A 12 mm steel crank rod goes straight through the wall of a trailer jack's tube, and the thin wall would wear. Design the bushing that carries the rod; there is one on each side, so 100,000 a year.

The tube is 57.15 mm outside with a 2.6 mm wall, and has an 18 mm square window with 2 mm corners. Measured from the tube's axis, the back of a bevel gear turns at 23 mm and pushes outward, so the bushing must not be driven out of the window. Outside, the rod is straight up to 44 mm. The bushing can be put in from within the tube.

The rod turns slowly by hand. With somebody straining against a stop, the bushing may see about 3 kN sideways. It stands in the rain, and nobody will oil it.

Nobody oils it and it gets wet, which points to sintered stainless steel with oil in its pores. Pressed powder also makes the square body at no extra cost, and the square can't turn in its window. At 17.85 mm it has 0.15 mm of play.

The bore is 12.15 mm and 7.9 mm long, from 23.1 to 31 mm off the tube's axis. That clears the gear by 0.1 mm and stands 2.4 mm proud of the tube. At 3 kN the pressure is about 32 MPa, at hand speed.

Against the gear's push, two ears lie inside the tube, above and below the window. They reach about 3 mm past the body and are curved to the bore. They are only 13 mm wide, which keeps them at least 2 mm thick where the bore curves in. The wall between bore and square is 2.85 mm at its thinnest.

The part in CadQuery (millimetres):

```python
"""Crank bushing. The axis is z, measured from the tube's axis; the flange lies against the bore."""

import cadquery as cq

INCH = 25.4
TUBE_D = 2.25 * INCH
TUBE_WALL = 2.6
BORE_R = TUBE_D / 2 - TUBE_WALL
WINDOW, WINDOW_R = 18, 2
GEAR_BACK = 23
BUSH_OUT, BUSH_PLAY, BUSH_BORE = 31, 0.15, 12.15
BUSH_IN, BUSH_EAR_W, BUSH_FLANGE = GEAR_BACK + 0.1, 13, 24

size = WINDOW - BUSH_PLAY
flange = (
    cq.Workplane("XY", origin=(0, 0, BUSH_IN))
    .rect(BUSH_EAR_W, BUSH_FLANGE)
    .extrude(BUSH_OUT - BUSH_IN)
    .edges("|Z")
    .fillet(WINDOW_R)
    .intersect(cq.Workplane("XZ").circle(BORE_R).extrude(BUSH_FLANGE, both=True))
)
body = (
    cq.Workplane("XY", origin=(0, 0, BUSH_IN))
    .rect(size, size)
    .extrude(BUSH_OUT - BUSH_IN)
    .edges("|Z")
    .fillet(WINDOW_R)
)
bushing = (
    flange.union(body)
    .faces(">Z")
    .workplane(origin=(0, 0, BUSH_OUT))
    .hole(BUSH_BORE)
)

result = bushing
```
